- Carries a toy's drive wheel and the gear that turns it.
- Distances run along the axle from the floor of its inner bearing, a blind 2.06 mm plastic bore 1.85 mm deep.
- The outer bearing, also 2.06 mm, spans 6.3 to 7.3 mm.
- Between them a nylon gear, 1.7 mm thick with a 1.92 mm bore, is pressed on from the wheel's side. Its inner face must stop at 4.4 mm without a gauge. Its teeth push it sideways with up to 4 N.
- The wheel's hub occupies 7.5 to 12 mm and is pressed on last. Its 1.92 mm bore is blind, ends at 11.3 mm and has a flat 0.7 mm from the axis.
- Another gear's teeth pass 1.18 mm from the axis, between 2.05 and 3.55 mm.
- Torque passes from gear to wheel: 10 mN m, up to 16 when blocked, in both directions, without slip.
- The tyre's middle is at 9.8 mm and takes 1.6 N sideways. Speed is 500 rpm.
- Quantity: 200,000 a year.

A 2 mm steel pin is strong enough. The tyre's 1.6 N acts 3 mm from the middle of the outer bearing, and 4.8 N mm / 0.785 mm³ is 6 MPa. The gear's push between the bearings brings the bending stress to about 10.

What shapes the part is assembly by hand press. A collar 2.8 mm across and 0.5 mm long ends at 4.4 mm, so the gear is pressed down until it stops. The collar starts 0.35 mm beyond the other gear's teeth, and the pin beside them clears them by 0.18 mm. Heading from wire raises that collar without cutting, which suits 200,000 a year. The seat under the gear is knurled to hold the torque in nylon. The model shows the knurl plain, at its mean diameter of 2 mm; its crests stand 0.05 mm higher, so it must end at 6.1 mm, short of the outer bearing.

The outer 3.8 mm, from 7.5 to 11.3, has a flat 0.7 mm from the axis, so the wheel is driven by shape as well as by its press fit. The inner end stops 0.3 mm short of the bearing's floor. Both ends are chamfered 0.2 mm to enter the bores.

The model, in build123d:

```python
"""Wheel axle. z runs along it toward the wheel; the floor of the inner bearing is at z = 2.9."""

from build123d import *

WALL = 1  # thickness of the inner bearing's floor
AXLE_D, AXLE_END, AXLE_FLAT, COLLAR = 2, 14.2, 0.7, (2.8, 0.5)  # the flats' distance from the axis; the collar's diameter and length
HUB_X = 10.4
CASE_Z = 1.9
OUTPUT_Z = 7.3


def block(xs, ys, zs):
    low, high = zip(*map(sorted, (xs, ys, zs)))
    return Solid.make_box(*(b - a for a, b in zip(low, high)), Plane(low))


def turned(*profile, at=(0, 0)):
    """A solid of revolution about z from its corners (radius, z)."""
    face = Face(Wire.make_polygon([(at[0] + r, at[1], z) for r, z in profile]))
    return Solid.revolve(face, 360, Axis((*at, 0), (0, 0, 1)))


WHEEL_AXLE_Z = CASE_Z + WALL + 0.3


def axle_profile(start):
    """Corners (radius, z) of an axle with its collar for the output gear."""
    r, collar, under = AXLE_D / 2, COLLAR[0] / 2, OUTPUT_Z - COLLAR[1]
    return [(0, start), (r - 0.2, start), (r, start + 0.2), (r, under), (collar, under), (collar, OUTPUT_Z), (r, OUTPUT_Z), (r, AXLE_END - 0.2), (r - 0.2, AXLE_END), (0, AXLE_END)]


def axle_flats(*sides):
    """What is taken off an axle's ends, toward +y."""
    return [block((-2, 2), (AXLE_FLAT, 2), (side * HUB_X, side * (AXLE_END + 1))) for side in sides]


with BuildPart() as axle:  # the knurl under its gear is drawn plain, at its mean diameter
    add(turned(*axle_profile(WHEEL_AXLE_Z)))
    add(axle_flats(1), mode=Mode.SUBTRACT)

result = axle.part
```
